Last gear of a drop box that lowers a vehicle's wheel and slows it slightly. It rides on the wheel's shaft.

- Driven by a 17-tooth idler on 79.77 mm centres: module 4, 14.5° hob, shift 0.75, teeth 0.35 mm over basic thickness, 26 mm wide. Backlash about 0.4 mm.
- Reduction from the idler between 1.154 and 1.28.
- The shaft has 36 spline teeth, module 1.25, 25°, 47.5 mm over the tips. It must slide out by hand when the box is opened.
- A spacer of 52 mm outside diameter and a bearing flange of 54 mm locate the gear. They stand 30.6 mm apart; float 0.1 to 0.8 mm. The idler's teeth begin 1.3 mm from the flange and end 3.3 mm from the spacer.
- Another gear's tips pass 61 mm from this axis.
- Torque both ways: 330 N m lasting, 1,765 N m peak.
- Runs partly in oil.
- Yearly need: 4,800.

Against 17 teeth, 20 is the smallest number that reaches the reduction: 20/17 = 1.176. A shift of 0.8 fits the centre distance and gives 94.4 mm over the tips, nearly 14 mm clear of the other gear.

The gear is 16MnCr5, turned, broached, hobbed and carburised to 60 HRC. Its shoulders are then ground, because they set the end float. They stand 30 mm apart, which leaves 0.6 mm.

The broached bore is 43 mm inside and 47.9 mm at the bottom of its grooves, with 0.2 mm of play across a tooth so that the shaft slides. A 48.5 mm chamfered mouth leads it in. At the peak the spline carries 1,765/0.0225 = 78 kN, under 40 MPa on the flanks if all the teeth share it.

Between the grooves and the tooth roots the rim is 14 mm thick, against a tooth depth of 9 mm. Shoulders of 55 mm lie well below the roots, so the hob runs out.

The model, in CadQuery:

```python
"""Output gear. Z = 0 is the middle of the hub, and +Z points to the spacer."""

from math import acos, cos, pi, radians, sin, tan
import cadquery as cq

MODULE, PRESSURE_ANGLE = 4, 14.5
OUTPUT_TEETH = 20
OUTPUT_SHIFT = 0.8
FULLER = 0.35  # over the basic tooth thickness, from a long-addendum hob; the flanks stay as hobbed, with no gear grinder at hand
TOOTH_EDGE = 0.6  # chamfer at the ends of the tips
OUTPUT_FACE = 27.5
GEAR_BACK = -14  # from the middle of the hub to the back of the teeth, level with the idler's on the bearing flange's side
HUB_WIDTH = 30  # over the shoulders
OUTPUT_HUB_D = 55
EDGE, ROOT = 1, 0.8  # allowance for the bore and its mouth, and radius at the foot of a shoulder
SPLINE_ANGLE = 25
GEAR_SPLINE = (1.25, 36, 0)
GEAR_BORE = (*GEAR_SPLINE[:2], SPLINE_ANGLE, 43, 47.9, 0.2)


def polar(r, angle):
    return r * cos(angle), r * sin(angle)


def involute(angle):
    return tan(angle) - angle


def tip_d(module, teeth, shift=0):
    return module * (teeth + 2 + 2 * shift)


def half_tooth(r, module, teeth, shift, angle, fuller):
    """Half the angle that an involute tooth takes up at radius r."""
    a = radians(angle)
    roll = acos(min(1, module * teeth / 2 * cos(a) / r))
    return (pi / 2 + 2 * shift * tan(a) + fuller / module) / teeth + involute(a) - involute(roll)


def tooth_gap(module, teeth, shift, angle=PRESSURE_ANGLE, fuller=FULLER):
    """One gap of a hobbed wheel, on +X."""  # without the radius that the hob leaves at the root
    tip = tip_d(module, teeth, shift) / 2
    radii = [tip + module * k for k in (-2.25, -1.9, -1.5, -1, -0.5, 0.05)]
    left = [polar(r, pi / teeth - half_tooth(r, module, teeth, shift, angle, fuller)) for r in radii]
    right = [(x, -y) for x, y in reversed(left)]
    return (
        cq.Workplane("XY")
        .moveTo(*left[0])
        .spline(left[1:], includeCurrent=True)
        .lineTo(tip + module, 0)
        .lineTo(*right[0])
        .spline(right[1:], includeCurrent=True)
        .close()
    )


def spline_bore(module, teeth, angle, minor, major, play):
    """The corners of a broached bore, with room for a shaft's tooth on +X."""
    flank = [(d / 2, half_tooth(d / 2, module, teeth, 0, angle, play)) for d in (minor, module * teeth, major)]
    groove = [(r, -a) for r, a in flank] + flank[::-1]
    return [polar(r, a + 2 * pi * k / teeth) for k in range(teeth) for r, a in groove]


OUTPUT_BORE, OUTPUT_MOUTH = GEAR_BORE[3] - EDGE / 2, tip_d(*GEAR_SPLINE) + EDGE  # the mouth leads the shaft in

hub = cq.Workplane("XY").circle(OUTPUT_HUB_D / 2).extrude(HUB_WIDTH / 2, both=True)

gear = (
    cq.Workplane("XY")
    .workplane(offset=GEAR_BACK)
    .circle(tip_d(MODULE, OUTPUT_TEETH, OUTPUT_SHIFT) / 2)
    .extrude(OUTPUT_FACE)
    .edges("%CIRCLE")
    .chamfer(TOOTH_EDGE)
    .union(hub)
)

# the feet of both shoulders
gear = (
    gear.edges("%CIRCLE")
    .filter(lambda e: abs(e.radius() - OUTPUT_HUB_D / 2) < 0.01 and abs(e.Center().z) < HUB_WIDTH / 2 - 0.1)
    .fillet(ROOT)
)

for end in (">Z", "<Z"):
    gear = gear.faces(end).workplane(origin=(0, 0, 0)).cskHole(OUTPUT_BORE, OUTPUT_MOUTH, 90)

broach = cq.Workplane("XY").polyline(spline_bore(*GEAR_BORE)).close().extrude(HUB_WIDTH, both=True)
gear = gear.cut(broach)

gap = tooth_gap(MODULE, OUTPUT_TEETH, OUTPUT_SHIFT).extrude(OUTPUT_FACE, both=True).val()
gaps = (
    cq.Workplane("XY")
    .polarArray(0, 180 / OUTPUT_TEETH, 360, OUTPUT_TEETH)
    .eachpoint(lambda loc: gap.moved(loc))
)
gear = gear.cut(gaps)

result = gear
```
